Each of a quadcopter's two headlights needs a housing that also cools its LED, which takes 0.66 A at 3.4 V; that makes 10,000 housings a year. It screws from the front into an M14 × 1 hole through a 5.5 mm aluminium plate. Behind the plate a roof passes 4.4 mm above the lamp's axis, starting 0.2 mm from the plate's back face, and an arm limits the length to 25 mm behind the plate's front. Inside go an LED on a round board of 8.2 mm, 1.2 mm thick, with two wires soldered to its front, and a 9.5 mm lens. The wires come up from behind through two notches in the board's edge, 1.2 mm wide and 2.1 mm deep. The wires leave at the back with a plug of 3 × 2 mm already fitted.

The LED takes 0.66 × 3.4 = 2.2 W and most of that becomes heat, so the housing is aluminium 6061-T6. Every surface is round about one axis, which makes it a turned part in two chuckings.

A 15.6 mm flange bears on the plate's front. The thread stops 5.2 mm behind it, inside the plate, because the roof begins just beyond. From there the tail is 8 mm in diameter and passes 0.4 mm under the roof. It ends at 24.5 mm, short of the arm.

Fourteen grooves, 0.6 mm wide and 0.8 mm deep, nearly double the tail's surface, from about 485 to 950 mm². Even so, at 15 W/m²K in still air the tail alone would run about 150 °C above the air on 2.2 W, so most of the heat has to leave through the flange and the thread into the aluminium plate. The grooves leave 0.95 mm of wall round the bore.

That bore is 4.5 mm, so the plug passes through on its lead. A 6.5 mm well behind the LED's seat gives the wires room to spread to the notches in the board's edge. The seats are 8.4 mm for the LED and 9.5 mm for the lens.

The model, in CadQuery:

```python
"""Lamp body. z = 0 bears on the front of the nose plate."""

import math
import cadquery as cq

CHAMFER = 0.3
LAMP_THREAD = 14
LAMP_LEAD = 0.7
LAMP_RELIEF = (12.5, 1.6)
LAMP_D, LAMP_LIP, LAMP_FRONT, LAMP_MOUTH, LAMP_BACK, LAMP_END = 15.6, 1, 3.4, 11, -5.2, -24.5
LAMP_LENS_D = 9.5
LED_D = 8.4
LED_Z = -3
LAMP_WAY = 4.5
LAMP_WELL = (6.5, 1.6)
FIN_D, FIN_ROOT, FINS, FIN_PITCH, FIN_GAP, FIN_START = 8, 6.4, 14, 1.2, 0.6, -7.4


def section(corners):
    """The half section (radius, z) of a round piece, ready to revolve about z."""
    return cq.Workplane("XZ").polyline(corners).close()


thread, neck, fin, way = LAMP_THREAD / 2, LAMP_RELIEF[0] / 2, FIN_D / 2, LAMP_WAY / 2
well, floor = LAMP_WELL[0] / 2, LED_Z - LAMP_WELL[1]
lamp = section([
    (way, LAMP_END), (fin - CHAMFER, LAMP_END), (fin, LAMP_END + CHAMFER), (fin, LAMP_BACK),
    (thread - LAMP_LEAD, LAMP_BACK), (thread, LAMP_BACK + LAMP_LEAD),
    (thread, -LAMP_RELIEF[1]), (neck, -LAMP_RELIEF[1]), (neck, 0),
    (LAMP_D / 2, 0), (LAMP_D / 2, LAMP_LIP), (LAMP_MOUTH / 2, LAMP_FRONT),
    (LAMP_LENS_D / 2, LAMP_FRONT), (LAMP_LENS_D / 2, 0), (LED_D / 2, 0), (LED_D / 2, LED_Z),
    (well, LED_Z), (well, floor), (way, floor - (well - way) * math.tan(math.radians(20))),
]).revolve(360, (0, 0, 0), (0, 1, 0))

for k in range(FINS):
    z = FIN_START - k * FIN_PITCH
    gap = cq.Workplane("XY", origin=(0, 0, z)).circle(FIN_D).circle(FIN_ROOT / 2).extrude(FIN_GAP)
    lamp = lamp.cut(gap)

result = lamp
```
